Three identical plates, side by side, form the crank that turns a switch's shaft. We need 9,000 plates a year. All sizes are from the shaft's axis.

- The shaft's end is ground to 11.8 mm and has two flats 8.5 mm apart. There are 9.4 mm between its shoulder and a retaining clip.
- An 8 mm pin sits 30 mm out, on the centreline parallel to the flats. It joins the crank to a rod's fork, which is 11 mm wide inside.
- A flat mounting plate lies 32 mm behind the axis. With the switch closed, the arm points 45° away from straight back.

The rod pushes and pulls with up to 2.7 kN, so each plate takes 0.9 kN, or 27 Nm. Play on the shaft would reduce the switch's open gap, so there must be none. The crank swings forward by 96°, 3,000 times, indoors at -60 to +40 °C.

The hard spot is the shaft's hole, where 27 Nm goes into two short flats. With pressure rising towards their ends, it reaches 27,000 / (2 × 3 × 4.1² / 3), or about 800 MPa. Ordinary structural steel would be crushed there, so the plate is blanked from 42CrMo4 strip that is already quenched and tempered.

The hole is broached 0.03 mm smaller than the shaft's end and driven on, which leaves no play. The pin's hole is reamed to 8.1 mm.

Three plates of 3 mm fill the seat. The 4 mm of metal beyond the pin's hole is then more than the strip's thickness, which suits a press tool. In a single 9 mm plate it would be under half.

The plate narrows from 24 mm at the shaft to 17 mm at the pin. Its rounded tip clears the mounting plate by about 2 mm; square corners would touch it.

CAD program (CadQuery, mm):

```python
"""Crank plate."""

import cadquery as cq

SHAFT_D = 12
JOINT_HOLE = 8.1
OUTER_R = 30
OUTER_T = 3
SHAFT_FLATS = 8.5
CRANK_SEAT, CRANK_FIT = 11.8, 0.03  # the crank plates are driven onto the shaft's ground end


def both_ends(half):
    """An outline that is symmetric about the x axis, from its upper half."""
    return half + [(x, -y, r) for x, y, r in reversed(half)]


CRANK = both_ends([(OUTER_R + 8, 7.5, 7.5), (-12, 13.5, 11)])


def flat(corners, thickness):
    piece = cq.Workplane("XY").polyline([(x, y) for x, y, _ in corners]).close().extrude(thickness)
    for x, y, radius in corners:
        corner = cq.selectors.NearestToPointSelector((x, y, thickness / 2))
        piece = piece.edges("|Z").edges(corner).fillet(radius)
    return piece


def double_d(under, thickness):
    flats = cq.Workplane("XY").rect(SHAFT_D, SHAFT_FLATS - under).extrude(thickness)
    return cq.Workplane("XY").circle((CRANK_SEAT - under) / 2).extrude(thickness).intersect(flats)


plate = (
    flat(CRANK, OUTER_T)
    .cut(cq.Workplane("XY").center(OUTER_R, 0).circle(JOINT_HOLE / 2).extrude(OUTER_T))
    .cut(double_d(CRANK_FIT, OUTER_T))
)

result = plate
```
